- Anchors the fixed end of a robot's balancing cylinder to a cast iron horn, from one side only.
- Datum: the horn's machined face; distances run outward along the pin.
- Horn: 40 H7 bore, right through its 94 mm.
- Cylinder eye: holds a spherical roller bearing, bore 40, width 28 mm, with its middle at 33 mm. The eye is 48 mm wide; the bearing's inner ring is 50 mm across at its side faces, with a seal around it.
- Outside the bearing: a spacer sleeve 11 mm long, then a retaining plate with two 9 mm holes, 22 mm apart.
- Pull: 37 kN across the pin, always present in service; the eye swings through 24°.
- The eye must slide on and off by hand when unloaded.
- Number needed: 200 a year.

Held at one end, the pin bends most where it enters the horn: 37 kN × 33 mm = 1,220 N m. On 40 mm that is 194 MPa, well within 42CrMo4.

The root must not work loose under a pull that never rests, so it is ground to 40.07 mm and pressed 70 mm into the bore. The other end must let the eye slide, so the journal is 39.96 mm. A bearing ring with that clearance can creep; the journal is therefore induction-hardened before grinding.

Between them a 48 mm collar does two jobs. It seats on the horn's face, which sets the press depth, and its shoulder at 19 mm puts the bearing's middle at 33. It stays within the 50 mm inner ring.

The pin ends at 58.5 mm, half a millimetre past the spacer, so the plate retains the bearing without clamping it. Two M8 threads, 14 mm deep, take the plate's screws.

The part in OpenSCAD (millimetres):

```openscad
// Horn pin.

$fn = 96;
eps = 0.01;

FIT = 0.04;  // off the diameter of pilots and pins
FLOAT = 0.5;  // end room of a floating bearing
THREAD_PITCH = 1.25;  // M8

PIN_D = 40;
EYE_W = 50;
KEEPER_SCREWS = [-11, 11];  // y
HORN_PIN_IN = 70;
HORN_PIN_COLLAR = 8;
HORN_PIN_SEAT = PIN_D + 0.07;  // u6 in H7
EYE_BEARING = [PIN_D, 80, 28];
SLEEVE_OUT = 48;
SLEEVE_L = (EYE_W - EYE_BEARING[2]) / 2;

HORN_PIN_SHOULDER = HORN_PIN_COLLAR + SLEEVE_L;
HORN_PIN_END = HORN_PIN_COLLAR + EYE_W + FLOAT;
HORN_PIN = [
    [0, -HORN_PIN_IN],
    [PIN_D / 2 - 1, -HORN_PIN_IN],
    [HORN_PIN_SEAT / 2, 3 - HORN_PIN_IN],
    [HORN_PIN_SEAT / 2, 0],
    [SLEEVE_OUT / 2, 0],
    [SLEEVE_OUT / 2, HORN_PIN_SHOULDER],
    [(PIN_D - FIT) / 2, HORN_PIN_SHOULDER],
    [(PIN_D - FIT) / 2, HORN_PIN_END - 1],
    [PIN_D / 2 - 1, HORN_PIN_END],
    [0, HORN_PIN_END]
];

// A tapped hole down from z = 0, with its thread and drill point
module tapped(m, tap_depth) {
    d = m - THREAD_PITCH;
    depth = tap_depth + 3 * THREAD_PITCH;
    rotate_extrude()
        polygon([
            [0, -depth - d / 2 * tan(31)],
            [d / 2, -depth],
            [d / 2, -tap_depth],
            [m / 2, -tap_depth],
            [m / 2, eps],
            [0, eps]
        ]);
}

difference() {
    rotate_extrude() polygon(HORN_PIN);
    for (y = KEEPER_SCREWS)
        translate([0, y, HORN_PIN_END]) tapped(8, 14);
}
```
